- Closes the lower end of a gripper's air cylinder, guides the piston's skirt and stops its downstroke.
- Datum: piston axis and the cap's outer face, z 0.
- Housing: joint face at z 29.5, in a recess 63.2 long; body 55 wide. The cylinder's bore of 42 opens to 43.2 at the joint face. Four M5 x 20 cap screws at ±20.5/±21, with 9 mm of thread in the housing. Two 3 x 8 dowels at ±26/10.
- Piston: rests at z 4 on a foot of 24 diameter, pressing with up to 1255 N. Its guide band runs in a bore of 40.
- Air: up to 8 bar, through 3 mm passages from the housing at ±26.5/−9. The left one feeds the space under the piston; both should also be reachable from below.
- Two 4 mm round magnetic switches slide past from below, centred at ±10/−24.9.
- Arm adapter: gap of 65 along the 63.2 side.
- Oil mist; 400 a year.

A 40 mm bore with a floor at z 4 does all three jobs. I mill the cap from aluminium 6061-T6 bar and hard anodise it for the guide band.

The 4 mm floor is the part to check. Air at 8 bar bends it with about 0.75 × 0.8 × 20²/4² = 15 MPa, and the seated piston with roughly twice that, which the alloy takes easily.

The M5 heads sink 18.5 mm, so 11 mm of cap is clamped and 9 mm of screw reaches the housing. An O-ring groove surrounds the bore in the top face, and a small seat seals each air passage. Between the O-ring groove and each switch groove only about 1 mm of metal is left, so those two cuts need care.

A shallow scallop from z 7 to 10 joins the left passage to the bore. Both passages end below in M5 ports, plugged when unused. Length is 63 mm, which leaves 0.1 mm a side in the recess.

The part in FreeCAD (millimetres):

```python
"""Spring cap."""

import FreeCAD as App
import Part
from FreeCAD import Vector
from math import radians, tan


class Drilling:
    """A hole: diameter, depth at full diameter, countersunk mouth, metric thread, its depth, and the point's angle."""

    def __init__(self, d, depth, mouth=0, thread=0, thread_depth=0, point=140):
        self.d = d
        self.depth = depth
        self.mouth = mouth
        self.thread = thread
        self.thread_depth = thread_depth
        self.point = point

    @property
    def tip(self):
        return round(self.d / 2 / tan(radians(self.point / 2)), 3)


def corners(x, y):
    return [(-x, -y), (x, -y), (x, y), (-x, y)]


def pair(x, other):
    return [(-x, other), (x, other)]


WIDTH = 55
CAP_LENGTH, CAP_Z = 63, 29.5
EDGE, SMALL_EDGE = 0.6, 0.4
ROOM_D, SHOULDER_Z = 40, 4  # in the cap: the guide band's bore, and the piston's stop
CAP_SCREW_AT = corners(20.5, 21)
CAP_SCREW_HOLE, CAP_COUNTERBORE = Drilling(5.5, CAP_Z), Drilling(9.5, 18.5, 10.1, point=180)
DOWEL_AT = pair(26, 10)
DOWEL_D = 3
DOWEL_SEAT = Drilling(DOWEL_D + 0.03, 4.5, 3.6)  # reamed in one holding with each bore; slip fits, the dowels are shut in
CAP_GROOVE_D = 47.4
CAP_GROOVE_W = 2
SEAL_DEPTH = 1.15
PASSAGE_SEAT = Drilling(6.8, SEAL_DEPTH, point=180)
PASSAGE_AT, PASSAGE_D = pair(26.5, -9), 3
BASE_PORT = Drilling(4.2, 8, 5.4, 5, 6.4)  # M5
INLET_D = 25
INLET_H = 3
LOWER_INLET_AT = (-15.5, -2.5)
LOWER_INLET_Z = 7
GROOVE_X = 10
GROOVE_MOUTH = 2.5
GROOVE_D, GROOVE_SINK = 4.2, 2.6
GROOVE_AT = pair(GROOVE_X, GROOVE_SINK - WIDTH / 2)
UP = Vector(0, 0, 1)
DOWN = Vector(0, 0, -1)


def symmetric(half):
    """A whole outline, anticlockwise, from its right half."""
    return half + [(-u, v) for u, v in reversed(half)]


def profile(outline, y=0):
    """A face in the XZ plane, or parallel to it at y."""
    points = [Vector(u, y, v) for u, v in outline]
    return Part.Face(Part.makePolygon(points + points[:1]))


def turned(outline):
    """The solid that an outline sweeps around the Z axis."""
    return profile(outline).revolve(Vector(0, 0, 0), UP, 360)


def drill(part, hole, points, facing):
    """Cuts a Drilling at each point of a face that looks toward facing."""
    r, wide = hole.d / 2, (hole.thread or hole.d) / 2
    side = [(hole.mouth / 2, 0), (wide, wide - hole.mouth / 2)] if hole.mouth else [(wide, 0)]
    if hole.thread:
        side += [(wide, -hole.thread_depth), (r, -hole.thread_depth)]
    cutter = turned([(0, 0), *side, (r, -hole.depth), (0, -hole.depth - hole.tip)])
    turn = App.Rotation(UP, facing)
    for point in points:
        part = part.cut(cutter.transformed(App.Placement(point, turn).toMatrix()))
    return part


def at_z(points, z):
    return [Vector(x, y, z) for x, y in points]


CAP_OUTLINE = symmetric([
    (CAP_LENGTH / 2 - EDGE, 0), (CAP_LENGTH / 2, EDGE), (CAP_LENGTH / 2, CAP_Z - EDGE), (CAP_LENGTH / 2 - EDGE, CAP_Z)])

cap = profile(CAP_OUTLINE, -WIDTH / 2).extrude(Vector(0, WIDTH, 0))
end_edges = [e for e in cap.Edges if abs(abs(e.CenterOfMass.y) - WIDTH / 2) < 1e-4]
cap = cap.makeChamfer(SMALL_EDGE, end_edges)

# Bore for the guide band, and O-ring groove
cap = cap.cut(turned([
    (0, SHOULDER_Z), (ROOM_D / 2, SHOULDER_Z), (ROOM_D / 2, CAP_Z - EDGE), (ROOM_D / 2 + EDGE, CAP_Z), (0, CAP_Z)]))
groove_r = CAP_GROOVE_D / 2
cap = cap.cut(turned([
    (groove_r - CAP_GROOVE_W, CAP_Z - SEAL_DEPTH), (groove_r, CAP_Z - SEAL_DEPTH),
    (groove_r, CAP_Z), (groove_r - CAP_GROOVE_W, CAP_Z)]))

# Air ways
cap = cap.cut(Part.makeCylinder(INLET_D / 2, INLET_H, Vector(*LOWER_INLET_AT, LOWER_INLET_Z)))
cap = drill(cap, Drilling(PASSAGE_D, CAP_Z), at_z(PASSAGE_AT, CAP_Z), UP)
cap = drill(cap, PASSAGE_SEAT, at_z(PASSAGE_AT, CAP_Z), UP)
cap = drill(cap, BASE_PORT, at_z(PASSAGE_AT, 0), DOWN)

# Screws, dowels and sensor grooves
cap = drill(cap, CAP_SCREW_HOLE, at_z(CAP_SCREW_AT, 0), DOWN)
cap = drill(cap, CAP_COUNTERBORE, at_z(CAP_SCREW_AT, 0), DOWN)
cap = drill(cap, DOWEL_SEAT, at_z(DOWEL_AT, CAP_Z), UP)
for x, y in GROOVE_AT:
    cap = cap.cut(Part.makeCylinder(GROOVE_D / 2, CAP_Z, Vector(x, y, 0)))
    cap = cap.cut(Part.makeBox(GROOVE_MOUTH, GROOVE_SINK, CAP_Z, Vector(x - GROOVE_MOUTH / 2, y - GROOVE_SINK, 0)))

result = cap.removeSplitter()
Part.show(result)
```
